- A satellite antenna has to stand over a 32 mm hand hole in the top of a drone's frame, and this part closes the hole and carries it.
- Datum: the hole's centre, on the frame plate's top face.
- The frame plate has two M3 threads, at (-12.0, 20.5) and (20.5, -12.0) mm.
- The antenna stands on the datum's axis. It weighs 30 g, is 71.5 mm tall and has a round foot of 34 mm. In the foot is a recess, 10 mm wide and 2 mm deep, with the thread behind it.
- It screws onto a coaxial bulkhead jack: thread 6.35 mm, 11 mm long above its hexagon, with a panel nut 8 mm across flats and 1.7 mm high.
- The hole must open again for work on the wiring.
- Outdoors, in spray and sun; hosed down.
- 1,000 a year.

This is a lid with a hole for a jack. The load is 30 g, so thickness is settled by the jack: the thinner the panel, the more thread is left for the antenna. With 1.52 mm sheet, 9.5 mm of thread stands above it. The nut disappears in the foot's recess, and about 7.5 mm engages the antenna.

The disc is 38 mm across. It overlaps the hand hole by 3 mm all round and gives the 34 mm foot a full seat. Two ears, 9 mm wide, reach out to the screws. Their centres are 23.8 mm from the middle, so a 5.7 mm screw head stays almost 4 mm clear of the foot, and the lid can be opened with the antenna in place.

Everything is flat, so the outline, the 6.5 mm jack hole and the 3.4 mm screw holes are cut by laser in one go from 6061-T6. Tumbling takes off the burr and anodising protects it from spray.

The model, in build123d:

```python
"""Antenna plate. The hand hole's centre is at (192, 195); z = 0 is halfway through the sheet, 0.76 mm above the frame plate's top face."""

from math import cos, radians
from build123d import *

CLEAR = {3: 3.4, 4: 4.5, 5: 5.5, 6: 6.6}
BOTH = (1, -1)
ANTENNA_AT = (192, 195)
LID_D = 38
LID_T = 1.52
LID_EAR_D = 9
LID_SCREW_AT = (6, 23)
JACK_HOLE_D = 6.5


def plan(u, v):
    """Turns (u, v) by 45 degrees into x and y."""
    return ((u - v) * cos(radians(45)), (u + v) * cos(radians(45)))


LID_SCREWS = [(ANTENNA_AT[0] + x, ANTENNA_AT[1] + y) for s in BOTH for x, y in [plan(LID_SCREW_AT[0], s * LID_SCREW_AT[1])]]


def lid_blank(port_d=0):
    with BuildSketch() as blank:
        for at in LID_SCREWS:
            SlotCenterPoint((Vector(at) + Vector(ANTENNA_AT)) / 2, at, LID_EAR_D)
        with Locations(ANTENNA_AT):
            Circle(LID_D / 2)
            if port_d:
                Circle(port_d / 2, mode=Mode.SUBTRACT)
        with Locations(LID_SCREWS):
            Circle(CLEAR[3] / 2, mode=Mode.SUBTRACT)
    return blank.sketch


with BuildPart() as part:
    extrude(lid_blank(JACK_HOLE_D), LID_T / 2, both=True)

result = part.part
```
